This arm joins a drive wheel and a rear caster into a balance beam on each side of a load-carrying vehicle. The datum is the wheel's axle.

- Pivot: 160 mm behind and 30 below, in a welded boss of 40 mm diameter.
- Gearbox: 90 mm spigot, 15 long, with eight M6 threads on a 108 circle, the first 22.5° above level. The wheel begins 25 mm outside its flange face.
- Caster: axis 300 behind, wheels trailing by 25. Its carrier, 12 mm plate, lies with its underside at axle height and is welded to the arm. It has a slot for a tab, 30.5 long and 15.5 wide, centred 226 behind. The caster's own plate begins 257 behind.
- Buffers: 30 mm in diameter, tops 52 below the axle, centred 210 behind and 112 ahead. The arm must land on them after swinging 2.5° either way.
- Deck: top 67 below the axle, open at the arm for 83 ahead and behind.

The pivot carries up to 4 kN. Build 600 a year.

Flat plate suits an upright beam, so the arm is laser-cut from 15 mm S355, which takes the welds of boss and carrier. It matches the gearbox spigot's length, and with 6 mm screw heads it stays 4 mm clear of the wheel.

With the caster trailing, the drive wheel takes 165/325 of the 4 kN, or 2.03 kN. At the pivot that makes 2.03 × 160 = 325 Nm. The eye is 66 mm high round a 40.2 mm hole; without counting the boss it has 8,400 mm³, so it sees 39 MPa.

A disc of 68 mm radius surrounds the gearbox and leaves 10.7 mm outside its screw holes. The gearbox seat is bored after welding, when the plate has finished moving. The eight 6.6 mm screw holes are too narrow to laser cleanly through 15 mm, so they are drilled in the same set-up.

Nose and tail have flat undersides, 39.5 and 49.1 mm below the axle. Those heights bring each one onto its buffer at 2.5°. The tail ends 252 mm back, short of the caster's plate, and a 30 mm tab on top places the carrier. Being flat, the arm fits either side.

The model, in build123d:

```python
"""Rocker arm."""

import math
from functools import cache
from build123d import *

CLEAR = {3: 3.4, 4: 4.5, 5: 5.5, 6: 6.6, 8: 9, 10: 11, 12: 12.5}
WELD_GAP = 0.1
BASE_Z = 25
BASE_T = 8
DECK = BASE_Z + BASE_T
TAB = 30
TAB_DEPTH = 7
CASTER_H = 100
WHEEL_D = 200
AXLE_Z = WHEEL_D / 2
PIVOT_Y = -160
PIVOT_Z = 70
ROCK = 2.5
ARM_T = 15
ARM_R = 68
ARM_NECK_R = 45
ARM_EYE_R = 33
ARM_NOSE_H = (48, 16)
ARM_TAIL = -252
ARM_TAIL_H = 16
DRIVE_SPIGOT = 90
DRIVE_CIRCLE = 108
BOSS_D = 40
CARRIER_TAB_Y = -226
BUFFER_D = 30
BUFFER_H = 15
BUFFER_YS = (-210, 112)


def polar(r, angle):
    return (r * math.cos(math.radians(angle)), r * math.sin(math.radians(angle)))


def ring_of(circle, count, start=0, about=(0, 0)):
    return [(about[0] + x, about[1] + y) for x, y in (polar(circle / 2, start + 360 * k / count) for k in range(count))]


def holes(places, d, depth=None):
    with Locations(*places):
        Hole(d / 2, depth)


ARM_FIXING = [(x, y) for x, y in ring_of(DRIVE_CIRCLE, 8, 22.5)]


def over_buffer(y):
    """Height over the axle of the arm's underside, where it meets the far edge of that buffer at the end of the swing."""
    reach, swing = abs(y - PIVOT_Y) + BUFFER_D / 2, math.radians(ROCK)
    return round(PIVOT_Z + reach * math.sin(swing) + (DECK + BUFFER_H - PIVOT_Z) * math.cos(swing) - AXLE_Z, 1)


@cache
def make_rocker_arm():
    """A balance beam: the gearbox ahead of the eye, and the rear caster's carrier on the tail behind it. Nose and tail end the swing on their buffers. Drawn lying flat, from the axle: X is ahead, Y is up."""
    pivot, top = (PIVOT_Y, PIVOT_Z - AXLE_Z), CASTER_H - AXLE_Z
    heel, tip = BUFFER_YS[0] - BUFFER_D / 2 - 1, BUFFER_YS[1] + BUFFER_D / 2 + 1
    tail, nose = map(over_buffer, BUFFER_YS)
    with BuildPart() as arm:
        with BuildSketch() as sketch:
            add(lobed([(0, 0, ARM_NECK_R), (*pivot, ARM_EYE_R)]))
            Circle(ARM_R)
            Polygon((0, nose), (tip, nose), (tip, nose + ARM_NOSE_H[1]), (0, nose + ARM_NOSE_H[0]), align=None)
            Polygon((PIVOT_Y, top), (ARM_TAIL, top), (ARM_TAIL, top - ARM_TAIL_H), (heel, tail), (PIVOT_Y, tail), align=None)
            fillet([v for v in sketch.vertices() if abs(Vector(v).length - ARM_R) < 0.01 and abs(v.Y) > 1], 10)
            with Locations((CARRIER_TAB_Y, top + TAB_DEPTH / 2)):
                Rectangle(TAB, TAB_DEPTH)
        extrude(amount=ARM_T)
        holes([(0, 0)], DRIVE_SPIGOT)
        holes([pivot], BOSS_D + 2 * WELD_GAP)
        holes(ARM_FIXING, CLEAR[6])
    return arm.part


def lobed(lobes):
    """The outline that a string takes round circles (x, y, r), given counter-clockwise; a negative r is passed on its other side."""
    edges, spans = [], []
    for (ax, ay, ar), (bx, by, br) in zip(lobes, lobes[1:] + lobes[:1]):
        way = math.degrees(math.atan2(by - ay, bx - ax) - math.acos((ar - br) / math.hypot(bx - ax, by - ay)))
        spans.append((way, Vector(ax, ay) + polar(ar, way), Vector(bx, by) + polar(br, way)))
    for (x, y, r), (before, _, start), (after, end, far) in zip(lobes, spans[-1:] + spans, spans):
        sweep = (after - before) % 360 - (360 if r < 0 else 0)
        edges += [Edge.make_three_point_arc(start, Vector(x, y) + polar(r, before + sweep / 2), end), Edge.make_line(end, far)]
    return Face(Wire(edges))


result = make_rocker_arm()
```
